- Carries the axle of a belt's idler pulley on a printer's beam, and moves to tension the belt.
- Datums: the pulley's axis and the beam's flat aluminium web. The part lies on the web, between ribs 120 mm apart. The beam ends 70 mm outward of the axis.
- Axle: a 15.95 mm spigot, 5.5 mm long, under a 22 mm flange; permanently joined.
- Pulley: 83.4 mm across, its back 8 mm in front of the web.
- Adjustment along the belt: 5 mm outward, 4 mm inward.
- A tension screw pushes outward, 11 mm in front of the web, on a steel block 10 x 40 x 12 mm that is joined to this part. The block's loaded face is 100 mm inward of the axis.
- Belt pull: 1200 N inward, 23 mm in front of the web.
- From 43 mm inward, a moving belt clamp passes 24 mm below the axis; its screw heads, from 47 mm inward, pass 22 mm below.
- Indoors; 300 a year.

The slide has to fit behind the pulley, between the ribs and beside the moving belt clamp. A flat plate does that, so I laser-cut it from 6 mm S235, which also welds well to axle and block. It leaves 2 mm behind the pulley. The axle's hole is reamed to 16 mm, and the plate is blackened after welding.

Four M6 screws hold it through slots 6.6 mm wide, which give 5 mm of travel each way. Their heads stand higher than the pulley's back, so they must lie outside its rim. Two sit 22 mm outward of the axis and 47 mm to either side; two sit on the centre line, 54 and 76 mm inward.

The belt pulls 12 mm further out than the tension screw pushes, which tips the plate with 1200 N x 12 mm = 14 N m. The outer pair holds it down 122 mm from the inner end, with about 60 N each.

The outer end is 112 mm wide, 4 mm clear of each rib. The tail narrows to 40 mm and passes the belt clamp's screw heads with 2 mm to spare. With the plate 4 mm inward, the rounded corner where the tail begins still clears them by about 1.5 mm.

The part in build123d (millimetres):

```python
"""Idler slide."""

from build123d import *

UP = (0, 0, 1)
RIGHT = (1, 0, 0)
BACK = (0, 1, 0)
CUT = Mode.SUBTRACT
CLEAR = {3: 3.4, 4: 4.5, 5: 5.5, 6: 6.6, 8: 9, 10: 11, 12: 13.5, 16: 17.5}
IDLER_SPIGOT = 16
IDLER_TOE, IDLER_END = (10, 40, 12), 100  # the tension screw bears on the toe
IDLER_SLIDE_T, IDLER_SLOTS = 6, [(-22, -47), (-22, 47), (54, 0), (76, 0)]  # screws on both sides of the pin


def facing(at, way, x_dir=None):
    """A place at a point, with its z along way."""
    return Plane(origin=at, x_dir=x_dir or (BACK if abs(way[0]) == 1 else RIGHT), z_dir=way).location


def boss(d, length, *starts, way=UP, mode=Mode.ADD):
    """Cylinders that run from these points along way."""
    with Locations(*[facing(at, way) for at in starts or [(0, 0, 0)]]):
        Cylinder(d / 2, length, align=(Align.CENTER, Align.CENTER, Align.MIN), mode=mode)


def bore(d, depth, *starts, way=UP):
    boss(d, depth, *starts, way=way, mode=CUT)


def outline(plane, corners):
    """A sketch through corners (u, v), or (u, v, radius) where they are rounded."""
    with BuildSketch(plane) as sketch:
        with BuildLine():
            Polyline(*[c[:2] for c in corners], close=True)
        make_face()
        for u, v, radius in [c for c in corners if len(c) > 2]:
            fillet(sketch.vertices().sort_by_distance((u, v, 0))[0], radius)
    return sketch.sketch


def idler_slide_outline():
    half = [(IDLER_END, IDLER_TOE[1] / 2), (40, IDLER_TOE[1] / 2, 20), (-6, 56, 8), (-36, 56, 6)]
    return outline(Plane.XY, [*half, *((x, -y, *radius) for x, y, *radius in reversed(half))])


with BuildPart() as slide:
    extrude(idler_slide_outline(), amount=IDLER_SLIDE_T)
    bore(IDLER_SPIGOT, IDLER_SLIDE_T)
    with BuildSketch():  # slots for the belt's tension
        with Locations(*IDLER_SLOTS):
            SlotCenterToCenter(10, CLEAR[6])
    extrude(amount=IDLER_SLIDE_T, mode=CUT)

result = slide.part
```
